Each rotor of our spraying drone has two folding blades. Every blade turns on a steel sleeve, 10 mm across, that stands in the hub below. Design the piece that holds the upper ends of both sleeves.

Datum: the rotor axis, at the plane of the tie's underside. The sleeves stand at x ±33 mm and reach 2.5 mm above that plane. An M6 button-head bolt comes down through each sleeve into the hub. A spring washer, 20 mm across, bears on the underside round each sleeve. The blade roots below are 26 mm wide, and the blades fold 90° by hand, so keep the tie narrow.

At 2,700 rpm a 200 g blade, with its centre of mass 268 mm from the axis, pulls outward with 4.3 kN; the upper end of the sleeve takes half. Wet, dusty air. We build 600 a year.

Both blades pull outward with 2.15 kN on this piece, so it is a plain tension link: a straight bar with round ends, 90 x 24 x 5 mm. At 24 mm it stays inside the width of the blade roots.

The sleeves must not lean, so each end has a milled seat 10.05 mm across and 2.5 mm deep, which takes the whole projecting length. Above it a 6.6 mm hole passes the bolt and leaves 2.5 mm of metal under its head.

The weakest section runs through a seat: about 78 mm² remain, at a mean of 27 MPa. The sleeves pull on the lower half of the thickness only, 1.4 mm below that section's centre; this also bends the bar and brings its underside to about 76 MPa. Bearing pressure is higher, 2,150 N on 10 x 2.5 mm, or 86 MPa. That suits 7075-T6, which keeps a wide margin against wear of the seats under changing load. Bare 7075 pits in wet air where it touches steel sleeves and bolts, so the tie is anodised, 10 µm thick, once the seats are milled; they then measure 10.04 mm and still take the sleeves.

The outline and the holes are laser-cut from plate. Only the seats need a cutter. Four 6 mm holes between the pivots take out a little mass; the section there is still 90 mm².

CAD program (CadQuery, mm):

```python
"""Hub tie."""

import cadquery as cq

CLEAR = {3: 3.4, 4: 4.5, 5: 5.5, 6: 6.6, 8: 8.4}
PIVOT_X = 33
PIVOT_D = 10
TIE_SEAT = 2.5
TIE_T = 5
TIE_W = 24
TIE_HOLES, TIE_HOLE_D, TIE_HOLE_PITCH = 4, 6, 12

tie = (
    cq.Workplane("XY")
    .slot2D(2 * PIVOT_X + TIE_W, TIE_W)
    .extrude(TIE_T)
    .faces("<Z")
    .workplane(origin=(0, 0, 0))
    .rarray(2 * PIVOT_X, 1, 2, 1)
    .cboreHole(CLEAR[6], PIVOT_D + 0.05, TIE_SEAT)  # the sleeves are held at both ends; size as milled, before anodising 10 µm thick
    .faces("<Z")
    .workplane(origin=(0, 0, 0))
    .rarray(TIE_HOLE_PITCH, 1, TIE_HOLES, 1)
    .hole(TIE_HOLE_D)
)

result = tie
```
